A crop-spraying drone measures its height with a small radar that hangs behind the flat floor of its plastic tank. The two need a bracket between them. The datum is midway between the tank's two mounting points.

- Those are M4 threaded inserts, 8.2 mm deep and 48 mm apart across the craft. Their faces stand 1.5 mm below the tank's floor.
- The floor ends 16 mm behind the datum, and the tank slopes up steeply from there.
- The radar is 50 mm long, 66 mm wide and 15 mm high, and weighs 60 g. It looks straight down. Its top has two M3 threads, 8 mm deep and 44 mm apart across the craft, 44 mm behind the datum.
- Allow for a careless 50 N push on the radar.
- It gets wet with pesticide.
- 200 a year.

The mounting points can bear on the plate's top and the radar on its underside, so a flat plate is enough and no bend is needed. It is laser-cut from 5052-H32, a sheet that resists corrosion well, then deburred and anodised.

The plate reaches back past the end of the tank's floor. The radar's screws go in from above, and under the floor their heads would not fit in the 1.5 mm gap.

A 50 N push at the radar's far edge makes 50 x 69 = 3.5 N m at the tank screws. With 55 mm of width left beside the holes and 4 mm of thickness, that is 24 MPa. Strength would allow less, but 4 mm also suits 10 mm screws: 6 mm enters the inserts and 6 mm the radar's threads, without reaching the bottom of either.

The outline is 69 x 64 mm with 6 mm corners, within the radar's width. The holes are 4.5 and 3.4 mm.

CAD program (CadQuery, mm):

```python
"""Radar plate. x points forward and the datum is at x = -108, y = 0; z = 0 is the underside, where the radar bears."""

import cadquery as cq

CLEAR = {3: 3.4, 4: 4.5, 5: 5.5}
MOUNT_T = 4  # the plate's thickness
RADAR_X = -152
RADAR_PLATE_SCREWS = [(-108, y) for y in (-24, 24)]
RADAR_SCREWS = [(RADAR_X, y) for y in (-22, 22)]


def patch(xs, ys, height, radius=0):
    size = abs(xs[1] - xs[0]), abs(ys[1] - ys[0])
    body = (
        cq.Workplane("XY")
        .center((xs[0] + xs[1]) / 2, (ys[0] + ys[1]) / 2)
        .rect(*size)
        .extrude(height)
    )
    return body.edges("|Z").fillet(radius) if radius else body


plate = patch((RADAR_X - 18, RADAR_PLATE_SCREWS[0][0] + 7), (-32, 32), MOUNT_T, 6)
plate = plate.cut(
    cq.Workplane("XY").pushPoints(RADAR_PLATE_SCREWS).circle(CLEAR[4] / 2).extrude(MOUNT_T)
)
plate = plate.cut(
    cq.Workplane("XY").pushPoints(RADAR_SCREWS).circle(CLEAR[3] / 2).extrude(MOUNT_T)
)

result = plate
```
